- Job: guides an operator's cabin that climbs a machine column by 2,400 mm at 100 mm/s.
- It runs on a vertical T-shaped steel bar. From the bar's mounting face, the web is 40 mm wide and 15 mm high, and the head above it 80 mm wide and 20 mm thick.
- The cabin's steel post, 60 mm wide, has its face 70 mm from that mounting face.
- Two bars, with two of these pieces on each, 2,000 mm apart in height.
- Cabin and two people weigh about 12 kN, 750 mm out from the lift. Each level therefore sees 4.5 kN, which one piece must be able to take alone, in either direction.
- It must not be able to leave the bar. Quantity: 48 a year.

The piece has to hook behind the bar's head and join a steel post, so it is a block of S355, milled with a T-slot by a side cutter and welded to the post.

The block is 116 mm wide and 120 mm high. It fills the space from 4 to 70 mm, so it clears the bar's mounting face and touches the post.

The slot leaves 0.2 mm round the bar's head on each side, which then does all the guiding. Round the web it leaves 1 mm, so the web never rubs.

Two lips, 10.8 mm thick, reach behind the head. If 4.5 kN pulls on their very edges, each takes 2.25 kN at 19.2 mm: 43,200 / 2,333 mm3 = 19 N/mm2. The back, 34.8 mm thick, takes the push the other way.

The model, in OpenSCAD:

```openscad
// Guide shoe.

$fn = 96;

SIDE_X = 560;
CABIN_X = [630, 1810];
SHOE_PLAY = 0.2;
height = 120;

module guide_bar_section(play) {
    half = [
        [0, 20 + 5 * play],
        [15 - play, 20 + 5 * play],
        [15 - play, 40 + play],
        [35 + play, 40 + play]
    ];
    polygon(concat(half, [for (i = [len(half) - 1 : -1 : 0]) [half[i][0], -half[i][1]]]));
}

module shoe() {
    linear_extrude(height)
        difference() {
            translate([4, -58])
                square([CABIN_X[0] - SIDE_X - 4, 116]);
            guide_bar_section(SHOE_PLAY);
        }
}

shoe();
```
